Five million times a year, a screw cap has to close a plastic sample tube tightly against 95 kPa. Please design the ring that does it.

Take the cap's shoulder as datum; it is flat and 13.5 mm across. Below it is a groove with a 10.0 mm floor, and 1.6 mm down a retaining collar, 11.4 mm across, closes the groove. The ring has to go on over that collar and then stay with the cap.

The tube's rim comes up from below as a round bead, 0.5 mm wide on a 12.0 mm circle. It stops 1.3 mm from the shoulder, or 1.15 mm if overtightened. It turns against the ring while closing.

The closed vial goes into a 13.8 mm box cell. The ring may touch the specimen, is autoclaved at 121 °C, and is stored in the gas above liquid nitrogen.

Silicone of 50 Shore A bears 121 °C and is soft enough to stretch 14% over the collar.

A flat washer suits this groove: at 1.6 mm thick with a 10.0 mm bore, it fills the space between shoulder and collar. The bead then sinks in 0.3 mm, or 19%, and 0.45 mm, or 28%, when overtightened.

The rubber has to go somewhere when squeezed, so the free outside diameter is 13.1 mm, which leaves 0.35 mm a side to the box cell. The lower outer edge is rounded by 0.3 mm. The rounding starts at 12.5 mm across, so the face is flat under the whole width of the bead.

The washer is pressed from a charge in a heated mould. That needs no gate, and the flash can lie at the edges of the top face, clear of both sealing bands.

CAD program (build123d, mm):

```python
"""Seal. Drawn unsqueezed; the tube's rim sinks into its underside."""

from build123d import *

SEAL_D = 13.1  # drawn free; squeezed, it swells to the cap's width
SEAL_T = 1.6
SEAL_EDGE = 0.3
SEAL_BORE = 10.0

with BuildPart() as seal:
    with BuildSketch():
        Circle(SEAL_D / 2)
        Circle(SEAL_BORE / 2, mode=Mode.SUBTRACT)
    extrude(amount=-SEAL_T)
    fillet(seal.edges().group_by(Axis.Z)[0].sort_by(SortBy.LENGTH)[-1], SEAL_EDGE)

result = seal.part
```
